- Limits the swing of a sweeper's brush arm to 26° each way, and anchors the two springs that centre it. One for the left arm, one for the right: 400 a year.
- Datum: the arm's pivot; x points along the centred arm.
- It lies flat under the lower cheek of the pivot's fork. That cheek is 44 mm wide and points 48° away from x, to opposite sides on left and right.
- The pivot's nut, with a flange 26 mm across, must seat on the cheek itself.
- On the arm, 65 mm from the pivot, hangs a polyurethane buffer 20 mm across and 16 long.
- Spring anchors stand at x = 10, y = ±64, each on a foot up to 30 mm long in x. Pull: up to about 400 N.
- Stop load at the buffer: 1.2 kN. Hands work nearby; road spray.

Stop and anchors lie in one plane, so a single laser-cut plate of 5 mm S235 serves both. It is tumbled to take off the sharp edges, welded to the fork and powder coated.

A curved slot at 65 mm radius spans 52° between the buffer's end positions. It is 22 mm wide, so that the 20 mm buffer runs free. In a slot of the buffer's own width, about 0.08 mm of powder coat on each side would leave only 19.84 mm: the buffer would drag or jam, and the springs might not centre the arm. At 22 mm, 0.92 mm stays free on each side after coating. At least 18 mm of plate stays outside each end, and 12 mm outside the middle of the slot.

The centres of the slot's round ends lie 50.2° apart, so that the buffer stops at 26° each way. The ends, of 11 mm radius, bear on 16 mm of the buffer's width once it has given 0.55 mm, a seventh of its 4 mm wall: 1,200 / (16 × 5) = 15 MPa, against 12 for ends that fit the buffer closely.

Two horns reach out to y = ±72 and are about 50 mm wide there, enough for the feet of the spring anchors.

The centre hole is 28 mm, so the nut's 26 mm flange passes through and clamps on the fork, not on this plate.

The outline is symmetrical about x. The same piece therefore fits the left and right arms, although their forks point to opposite sides.

The part in FreeCAD (millimetres):

```python
"""Swing quadrant. It lies under the clevis; each horn carries a spring's tab."""

import math
import FreeCAD as App
import Part
from FreeCAD import Vector

SWING = 26
BUFFER_AT = 65
BUFFER_D = 20
SLOT_PLAY = 1  # on each side of the buffer, so that it runs free in the coated slot
QUADRANT_T = 5
ARM_SPRING_ANCHOR = (10, 64)


def outline(corners):
    """A flat face through corners (x, y, radius)."""
    points, runs = [Vector(c[0], c[1], 0) for c in corners], []
    for k, (corner, p) in enumerate(zip(corners, points)):
        a, b = (points[k - 1] - p).normalize(), (points[(k + 1) % len(points)] - p).normalize()
        half = a.getAngle(b) / 2
        leg = corner[2] / math.tan(half)
        runs.append([p + a * leg, p + (a + b).normalize() * (corner[2] / math.sin(half) - corner[2]), p + b * leg])
    edges = []
    for run, following in zip(runs, runs[1:] + runs[:1]):
        edges.append(Part.Arc(*run).toShape())
        edges.append(Part.LineSegment(run[-1], following[0]).toShape())
    return Part.Face(Part.Wire(edges))


def curved_slot(radius, reach, r):
    """A flat face along an arc about the origin, reach degrees to each side of X, with round ends of radius r."""
    a = math.radians(reach)
    along, across = Vector(math.cos(a), math.sin(a), 0), Vector(-math.sin(a), math.cos(a), 0)
    inner, outer = along * (radius - r), along * (radius + r)
    tip = along * radius + across * r
    inner_low, outer_low, tip_low = [Vector(p.x, -p.y, 0) for p in (inner, outer, tip)]
    arcs = [
        Part.Arc(outer_low, Vector(radius + r, 0, 0), outer),
        Part.Arc(outer, tip, inner),
        Part.Arc(inner, Vector(radius - r, 0, 0), inner_low),
        Part.Arc(inner_low, tip_low, outer_low),
    ]
    return Part.Face(Part.Wire([arc.toShape() for arc in arcs]))


def quadrant(face, angle, hole):
    """Its slot ends a hinge's swing; X is the middle of the swing."""
    reach = angle / 2 - math.degrees(SLOT_PLAY / BUFFER_AT)  # the buffer runs on by its play before it meets the end
    up = Vector(0, 0, QUADRANT_T)
    slot = curved_slot(BUFFER_AT, reach, BUFFER_D / 2 + SLOT_PLAY).extrude(up)
    return face.extrude(up).cut(slot).cut(Part.makeCylinder(hole / 2, QUADRANT_T))


x, y = ARM_SPRING_ANCHOR
half = [(-26, 22, 10), (x - 24, y + 8, 5), (x + 26, y + 8, 10), (BUFFER_AT + 23, 46, 24)]

result = quadrant(outline(half + [(a, -b, r) for a, b, r in half[::-1]]), 2 * SWING, 28)
Part.show(result)
```
